A camera is balanced by sliding it on a dovetail over a cradle floor, then locked. This part does the locking along one edge; ten are made a year.

Datum: the floor's underside (z = 0), the floor's edge (y = 0, outward positive) and its middle (x = 0).
- Floor: 12 mm thick, 64 mm long. Its edge touches y = 0 only over the lowest 2 mm; above that it is set back 0.7 mm.
- Floor edge holes, all at z = 6: M4 threads at x = ±22, and 5 mm dowels at x = ±13 standing out 8 mm.
- Dovetail slide: lies on the floor, 10 mm thick, 60 degree flanks, its lower corner at about y = 0.
- Camera underside: z = 22, overhanging.
- Room outward: 20 mm.
- Load: 5 kg along the slide when the camera points straight up.
- Locked and released with a hex key, outdoors.

The floor's edge touches only along its lowest 2 mm, so the jaw can work as a lever. It bears there, the screws pull 5 mm higher up, and a lip at the top presses on the dovetail.

I mill it from 6061-T6, 64 mm long, 10 mm thick and 19 mm high, which stays 3 mm under the camera. The lip is 7 mm high, slopes at 60 degrees like the slide and reaches 4 mm over it.

Two M4 screws at 2 kN each give about 4 × 5 / 14.5 = 1.4 kN at the lip. With friction of 0.15 on both flanks that holds over 400 N, against 50 N of camera weight.

The screws pass through 4.5 mm holes. The dowel holes are 5.2 mm, so the dowels carry and guide the jaw but leave it free to rock. Slackening the screws frees the slide without taking the jaw off.

The model, in CadQuery:

```python
"""Slide jaw."""

import math
import cadquery as cq

CLEAR = {2.5: 2.9, 3: 3.4, 4: 4.5, 5: 5.5, 6: 6.6}  # ISO 273
LEAD_IN = 0.5
ARM_W = 64
CAMERA_H = 120
CAMERA_UP = 8
SLIDE_W = 60
SLIDE_T = 10
DOVETAIL = 60
SLIDE_Z = CAMERA_UP - CAMERA_H / 2 - SLIDE_T
JAW_PLAY = 0.2
FLOOR_T = 12
JAW_H = 7
JAW_W = 10
CRADLE_SCREW_X = 22
JAW_DOWEL_X = 13

FLOOR_LOW, FLOOR_MID = SLIDE_Z - FLOOR_T, SLIDE_Z - FLOOR_T / 2
FLANK = 1 / math.tan(math.radians(DOVETAIL))
JAW_Y = -SLIDE_W / 2


def make_slide_jaw():
    """It rocks on the floor's heel, guided by two dowels; the screws between heel and lip press the lip onto the slide.
    The brief's y = 0 lies at y = -30 here, with outward along -y, and its z = 0 at z = -74."""
    dowel_d = 5 + JAW_PLAY
    return (
        cq.Workplane("YZ")
        .polyline([
            (JAW_Y - JAW_W, FLOOR_LOW),
            (JAW_Y, FLOOR_LOW),
            (JAW_Y, SLIDE_Z),
            (JAW_Y + JAW_H * FLANK, SLIDE_Z + JAW_H),
            (JAW_Y - JAW_W, SLIDE_Z + JAW_H),
        ])
        .close()
        .extrude(ARM_W / 2, both=True)
        .copyWorkplane(cq.Workplane("ZX", origin=(0, JAW_Y, FLOOR_MID)))
        .pushPoints([(0, -CRADLE_SCREW_X), (0, CRADLE_SCREW_X)])
        .hole(CLEAR[4])
        # A fitted hole with its lead-in.
        .pushPoints([(0, -JAW_DOWEL_X), (0, JAW_DOWEL_X)])
        .cskHole(dowel_d, dowel_d + 2 * LEAD_IN, 90)
    )


result = make_slide_jaw()
```
